Design the arm that carries one motor and one landing leg of a quadcopter. Distances are in mm along the arm from the aircraft's centre.

- It lies between two plates 15 apart, which end at 156. M3 bolts pass down through plates and arm at 87 and 112. A clamp at 138 leaves a channel 15.6 wide.
- Other parts fill the space inside radius 76.
- The motor's axis is at 325. Two of its M3 screws come up through the arm at 312.5 and 337.5, each in a 5 mm metal sleeve that must press against the underside of the arm's top.
- Three 2.5 mm motor wires run from beside the motor to the centre, protected from grass. Bundled in their grommet they need a 6 mm bore.
- Thrust is 19 N up. A drifting landing puts 40 N sideways on the leg, 257 below the arm's axis.
- 48 a year, used outdoors.

Twist decides this part. The leg turns the arm with 40 × 257 = 10,300 N mm, and a closed tube resists that best for its mass. Square 6061-T6 tube, 15 mm with a 1 mm wall, fills the gap between the plates and also hides the wires. Its plain wall sees 10,300 / (2 × 14²) = 26 MPa. Thrust adds only 19 × 169 / 245 = 13 MPa of bending at the plates' edge.

The weak place is the wires' way out. It is one 8 mm hole in one side wall at 300 mm, just enough for the grommet. I estimate about 215 MPa at its edge, against 240 MPa for the tube, which a test must confirm.

The tube is sawn from 80 to 350 mm, drilled in a jig and anodised. Bolts and motor screws get 3.4 mm holes. At the motor, the lower wall alone is opened to 5.2 mm, so that the sleeves enter and stop against the upper wall.

The part in FreeCAD (millimetres):

```python
"""Arm. Square tube along x, measured from the frame's centre."""

import FreeCAD as App
import Part
from FreeCAD import Vector

M3_CLEAR = 3.4
ARM, ARM_WALL = 15, 1
MOTOR_R = 325
ARM_ROOT, ARM_TIP = 80, 350
ARM_BOLTS = (87, 112)
LEAD_HOLE = 8
LEAD_HOLE_R = 300
SLEEVE_HOLE = 5.2
MOTOR_PCD = 25  # motor face: four M3 on a 25 circle, 5 deep; the screws go in 4, and end 1.5 under the coils
ARM_SLEEVES = (MOTOR_R - MOTOR_PCD / 2, MOTOR_R + MOTOR_PCD / 2)
ARM_HOLES = (*ARM_BOLTS, *ARM_SLEEVES)

length = ARM_TIP - ARM_ROOT
inner = ARM - 2 * ARM_WALL

arm = Part.makeBox(length, ARM, ARM, Vector(ARM_ROOT, -ARM / 2, -ARM / 2))
arm = arm.makeFillet(ARM_WALL, [e for e in arm.Edges if e.BoundBox.XLength > length / 2])
arm = arm.cut(Part.makeBox(length, inner, inner, Vector(ARM_ROOT, -inner / 2, -inner / 2)))

for r in ARM_HOLES:
    arm = arm.cut(Part.makeCylinder(M3_CLEAR / 2, 2 * ARM, Vector(r, 0, -ARM)))
for r in ARM_SLEEVES:
    arm = arm.cut(Part.makeCylinder(SLEEVE_HOLE / 2, ARM, Vector(r, 0, -ARM)))
arm = arm.cut(Part.makeCylinder(LEAD_HOLE / 2, ARM, Vector(LEAD_HOLE_R, 0, 0), Vector(0, 1, 0)))

result = arm
Part.show(result)
```
